In a swing-out centrifuge rotor this piece carries an aluminium tube sleeve and lets it swing through 45 degrees in a slot of an anodised aluminium bowl. Measured from the swing's centre along the holder, the sleeve's flange, 18.5 mm across, bears at 7 mm and its 12.04 mm body runs on below; the slot is 17 mm wide, its inner edges form a ball seat of R21.5 about the same centre in a pocket 26 mm wide, its outer edge lies up to 25 mm out, and its low end lies 8.3 mm from the holder's axis. At 9,000 rpm the flange presses with 500 N and the seat carries 800 N in all. The holder must slide in and out by hand, in silicone grease, at -10 to 40 C, and 3,600 are needed a year.

It has to slide on anodised aluminium and be light, since its own mass adds to the pull. Acetal does both, at 5.8 g; aluminium would double that.

The shoulder is part of a ball of R21.47, 0.03 mm inside its seat. The head widens from 20 to about 23.4 mm, to cover the seat on both sides of the slot. I estimate 70 to 100 mm² of contact, so 8 to 11 MPa on average, under a third of acetal's yield.

The neck is 16.5 mm, which leaves 0.05 mm over the slot's low end, so it slides home without rubbing tight. It runs to 29 mm, past the slot's outer edge, so the neck and not the sleeve lies on the stop. An undercut at its root clears the slot's inner edge.

The 12 mm bore grips the sleeve by 0.04 mm. Heat to 40 C takes about half of that, and also uses up the shoulder's 0.03 mm, so the swing must be tried warm. Collars are turned from rod, with shoulder, neck and bore in one chucking to keep them concentric.

CAD program (CadQuery, mm):

```python
"""Collar. The origin is the pivot; the holder points to -z."""

from math import sqrt
import cadquery as cq

SLOT_W = 17
SLOT_PLAY = 0.5
SEAT_R = 21.5  # ball seat along the slot's inner edges; it gets fresh silicone grease after every cleaning
COLLAR_TOP, COLLAR_END = 7, 29
HEAD_TOP_D, HEAD_D, HEAD_TOP_R, HEAD_RIM_R = 20, 23.5, 0.6, 0.5  # the head widens to its shoulder
SHOULDER_R = SEAT_R - 0.03  # the shoulder's ball is a running fit in its seat
NECK_D, NECK_BREAK = SLOT_W - SLOT_PLAY, 0.3
UNDERCUT_D, UNDERCUT_L, UNDERCUT_R = 15.8, 1.6, 0.4  # at the neck's root, clears the slot's edge
COLLAR_BORE, BORE_BREAK = 12, 0.4


def corner(x, y):
    """The corner of a section that lies nearest to x, y."""
    return cq.selectors.NearestToPointSelector((x, y, 0))


def on_ball(radius):
    """How far from the pivot the shoulder's ball has this radius."""
    return sqrt(SHOULDER_R**2 - radius**2)


bore_r, head_r, neck_r, root_r = COLLAR_BORE / 2, HEAD_D / 2, NECK_D / 2, UNDERCUT_D / 2
mid_r = (root_r + head_r) / 2
section = (
    cq.Sketch()
    .arc((root_r, -on_ball(root_r)), (mid_r, -on_ball(mid_r)), (head_r, -on_ball(head_r)))
    .segment((HEAD_TOP_D / 2, -COLLAR_TOP))
    .segment((bore_r, -COLLAR_TOP))
    .segment((bore_r, -COLLAR_END))
    .segment((neck_r, -COLLAR_END))
    .segment((neck_r, -on_ball(root_r) - UNDERCUT_L))
    .close()
    .assemble()
    .vertices(corner(root_r, -on_ball(root_r))).fillet(UNDERCUT_R).reset()
    .vertices(corner(head_r, -on_ball(head_r))).fillet(HEAD_RIM_R).reset()
    .vertices(corner(HEAD_TOP_D / 2, -COLLAR_TOP)).fillet(HEAD_TOP_R).reset()
    .vertices(corner(bore_r, -COLLAR_TOP)).chamfer(BORE_BREAK).reset()
    .vertices(corner(neck_r, -COLLAR_END)).chamfer(NECK_BREAK).reset()
)

result = cq.Workplane("XZ").placeSketch(section).revolve(360, (0, 0, 0), (0, 1, 0))
```
